To unlock a drone's folding arm, a thumb presses this part down nearly 4 mm against a spring, and it pushes a cross pin out of its catch. Heights count from the cross pin's top, which has an M3 thread 6.9 mm deep. Above it the arm's socket has a 4.1 mm guide hole and ends at 13 mm. The spring, 7 mm outside and 5.6 mm inside, sits at 12.2 mm and should be 9.8 mm long at rest, pulling the cross pin up with 10 N. A stuck catch may need 30 N. The part goes in from above, after everything else, and sees rain. Yearly number: 1,200.

The spring fixes the main height: 12.2 + 9.8 = 22 mm to the underside of the head. With a 2 mm head the top is at 24 mm, 11 mm above the socket, and still 7 mm above it when pressed.

The head is 8.5 mm across, enough to cover the 7 mm spring and give the thumb a face. The 4 mm stem runs in the guide hole with 0.1 mm play and passes freely through the spring. Below it, an M3 end 6.5 mm long stays inside the cross pin. A 2.3 mm relief at its root lets the shoulder seat flat.

All of this is round, so I turn it from C45 and plate it black zinc. A 1.2 mm slot in the top takes a screwdriver, since there is no other grip from above.

CAD program (CadQuery, mm):

```python
"""Button. z = 0 is the cross pin's top; LOCK_Z and BUTTON_TOP count from the arm's axis, 9 mm lower."""

import cadquery as cq

M3 = 3
BREAK = 0.3  # chamfer at the thread's tip and round the top of the head
HEAD_T = 2
DRIVER_SLOT_W, DRIVER_SLOT_DEPTH = 1.2, 1
LOCK_Z = 9
BUTTON_D, BUTTON_TOP, STEM_D = 8.5, 33, 4
STEM_THREAD = 6.5
RELIEF_D, RELIEF_W = 2.3, 1.3
BUTTON_L = BUTTON_TOP - LOCK_Z


def button_profile():
    """(radius, z) from the threaded tip to the top of the head; the shoulder is at z = 0."""
    under = BUTTON_L - HEAD_T
    return [(M3 / 2 - BREAK, -STEM_THREAD), (M3 / 2, BREAK - STEM_THREAD), (M3 / 2, -RELIEF_W), (RELIEF_D / 2, -RELIEF_W), (RELIEF_D / 2, 0), (STEM_D / 2, 0),
            (STEM_D / 2, under), (BUTTON_D / 2, under), (BUTTON_D / 2, BUTTON_L - BREAK), (BUTTON_D / 2 - BREAK, BUTTON_L)]


button = (
    cq.Workplane("XZ")
    .polyline([(0, -STEM_THREAD), *button_profile(), (0, BUTTON_L)])
    .close()
    .revolve(360, (0, 0, 0), (0, 1, 0))
)
driver_slot = cq.Workplane("XY", origin=(0, 0, BUTTON_L)).box(BUTTON_D, DRIVER_SLOT_W, 2 * DRIVER_SLOT_DEPTH)

result = button.cut(driver_slot)
```
